The crank dial of a dividing head has 240 lines, 1.5° apart, each worth one minute of arc; a fixed scale beside it must let the operator read 10 seconds. The dial is 75 mm in diameter, and its lined edge stands 18.5 mm from a shoulder. From that shoulder a fixed hub, 59.94 mm in diameter and 13 mm long, runs toward the dial and is free to carry the scale, which must be turned to zero at assembly and then held. Nothing loads it beyond a hand's knock. It has to stay legible under coolant and oil. The yearly number is 600.

Ten seconds is a sixth of a minute, and 1,440 lines round a 75 mm dial would stand 0.16 mm apart. A vernier avoids that: six of its divisions cover eleven dial lines, so they are 2.75° apart, or 1.8 mm. I engrave thirteen lines, six either side of zero, with every third one longer.

The ring is turned from free-cutting steel and satin chromed, which keeps off rust and glare. It is 18 mm long, so it ends 0.5 mm from the dial. The scale is on a 75 mm diameter, level with the dial's lines, so the eye sees no step between them.

Toward the shoulder the ring grows to 80 mm, which gives a 10 mm wall for two M5 set screws. They stand 90° apart and push the ring against the far side of the hub. The 60 mm bore turns freely until they are tightened, so zero can be set at any angle.

The part in CadQuery (millimetres):

```python
"""Vernier ring."""

from math import cos, radians, sin
import cadquery as cq

TICK_W, TICK_DEEP = 0.3, 0.2
RING_HUB = 60
VERNIER_D, VERNIER_L, VERNIER_CONE, VERNIER_M, VERNIER_SCREWS, VERNIER_SCREW_Z = 80, 18, (9, 14), 5, (32, -58), 5.5
VERNIER_ZERO = 120
VERNIER_TICKS = [(VERNIER_ZERO + 2.75 * k, 3.5 if k % 3 == 0 else 2.5) for k in range(-6, 7)]  # 10 seconds each
DIAL_D = 75


def polar(r, angle):
    return r * cos(radians(angle)), r * sin(radians(angle))


def radial(angle, z, r=0):
    """A plane at radius r whose Z points away from the axis, and whose X runs along it."""
    return cq.Plane(origin=(*polar(r, angle), z), xDir=(0, 0, 1), normal=(*polar(1, angle), 0))


def tick(d, angle, z, length):
    """The V of an engraved line on diameter d, running down from z."""
    return (
        cq.Workplane("XY", origin=(0, 0, z))
        .polyline([(d / 2 - TICK_DEEP, 0), (d / 2 + TICK_DEEP, -TICK_W), (d / 2 + TICK_DEEP, TICK_W)])
        .close()
        .extrude(-length)
        .rotate((0, 0, 0), (0, 0, 1), angle)
    )


vernier = (
    cq.Workplane("XZ")
    .polyline([
        (RING_HUB / 2, 0),
        (VERNIER_D / 2, 0),
        (VERNIER_D / 2, VERNIER_CONE[0]),
        (DIAL_D / 2, VERNIER_CONE[1]),
        (DIAL_D / 2, VERNIER_L),
        (RING_HUB / 2, VERNIER_L),
    ])
    .close()
    .revolve(360, (0, 0, 0), (0, 1, 0))
    .faces("<Z").edges("%CIRCLE").chamfer(0.5)
    .faces(">Z").edges(cq.selectors.RadiusNthSelector(0)).chamfer(0.5)
)

for a in VERNIER_SCREWS:
    screw = cq.Workplane(radial(a, VERNIER_SCREW_Z, VERNIER_D / 2)).circle(VERNIER_M / 2).extrude(-VERNIER_D / 4)
    vernier = vernier.cut(screw)

for a, length in VERNIER_TICKS:
    vernier = vernier.cut(tick(DIAL_D, a, VERNIER_L, length))

result = vernier
```
